This is the left outer wall of a foam-filled freezer cabinet, which stands on a separate base. Heights are from the underside of the cabinet's floor; depths are from the door's face, in mm.

- The outer face is 425 from the cabinet's middle. The cabinet is 1440 high.
- Floor and roof are pans whose 20 mm flanges lie against the wall's inside.
- Front: a plastic frame lies on the wall's front face at depth 68, from 10 to 25.5 in from the outside, and then turns back.
- Rear: a panel lies at depth 959.2, on four 3.2 mm blind rivets, 14 in from the outside, at heights 60, 500, 940 and 1380.
- Latch: two M8 screws at depth 105, heights 696.5 and 746.5, into an anchor behind the wall. The lower one takes 400 N forwards.
- Below: the base's front cover reaches height -7 and depth 100. Behind it, a side cover reaches -22. The base frame reaches up to height 0 and must be hidden.
- Wiped with cleaning agents; 400 a year.

A large plain wall that foam will stiffen can be thin: 0.8 mm DC01, laser cut, folded, spot-welded to floor and roof, then powder coated.

Both upright edges are turned in by 25 mm. The front flange stays just inside the 25.5 mm where the plastic frame turns back. The rear one takes the rivets 14 mm in, through 3.3 mm holes with 9 mm of sheet beyond them.

The lower edge follows the base. Over the front cover it ends at -6, and behind that a flat skirt drops to -21, from depth 101 to 956. This leaves 1 mm to both covers and hides the top of the frame.

The latch screws pass through two 9 mm holes. The 400 N on the lower one goes into the anchor and the foam, so the sheet needs no local thickening.

CAD program (FreeCAD, mm):

```python
"""Left side.

z = 0 is at half the cabinet's height, 720 above the underside of its floor.
H, FLOOR, MID, COVER_TOP and SEAM are heights from the ground.
"""

import FreeCAD as App
import Part
from FreeCAD import Vector

W, D, H = 850, 960, 1845
FLOOR = 405  # underside of cabinet and door
TALL, MID = H - FLOOR, (H + FLOOR) / 2
T = 0.8
FLANGE = 25
FRONT, BACK = 68, D - T  # the cabinet's mouth and the seat of its back panel
CABINET_HOLE_Y = 105
PLATE_PITCH = 50
ECCENTRIC = 1.5
COVER_TOP = 398
SEAM = 383
COVER_END = 100
RIVET_HOLE = 3.3
CLEAR_8 = 9
BACK_RIVETS = [(14 - W / 2, z) for z in (-660, -220, 220, 660)]

x, low = -W / 2, COVER_TOP + 1 - MID
tall = TALL / 2 - low


def rounded_box(width, depth, corner, radius):
    """Box of full height with its two upright edges at the lowest x rounded."""
    box = Part.makeBox(width, depth, tall, corner)
    edges = [
        e
        for e in box.Edges
        if e.BoundBox.ZLength > tall / 2 and e.BoundBox.XMax < corner.x + width / 2
    ]
    return box.makeFillet(radius, edges)


# sheet with a flange bent inwards at the front and the back
inside = rounded_box(
    FLANGE - T, BACK - FRONT - 2 * T, Vector(x + T, FRONT + T, low), T
)
side = rounded_box(FLANGE, BACK - FRONT, Vector(x, FRONT, low), 2 * T).cut(inside)

# the skirt laps over the base frame
skirt = Part.makeBox(
    T,
    BACK - 3 - (COVER_END + 1),
    low - (SEAM + 1 - MID),
    Vector(x, COVER_END + 1, SEAM + 1 - MID),
)
side = side.fuse(skirt).removeSplitter()

# the screws that go into the latch's backing plate
screws = [
    Part.makeCylinder(
        CLEAR_8 / 2, 16, Vector(x - 8, CABINET_HOLE_Y, ECCENTRIC + dz), Vector(1, 0, 0)
    )
    for dz in (-PLATE_PITCH / 2, PLATE_PITCH / 2)
]
rivets = [
    Part.makeCylinder(RIVET_HOLE / 2, 16, Vector(rx, D - 8, rz), Vector(0, 1, 0))
    for rx, rz in BACK_RIVETS
]

result = side.cut(screws + rivets)
Part.show(result)
```
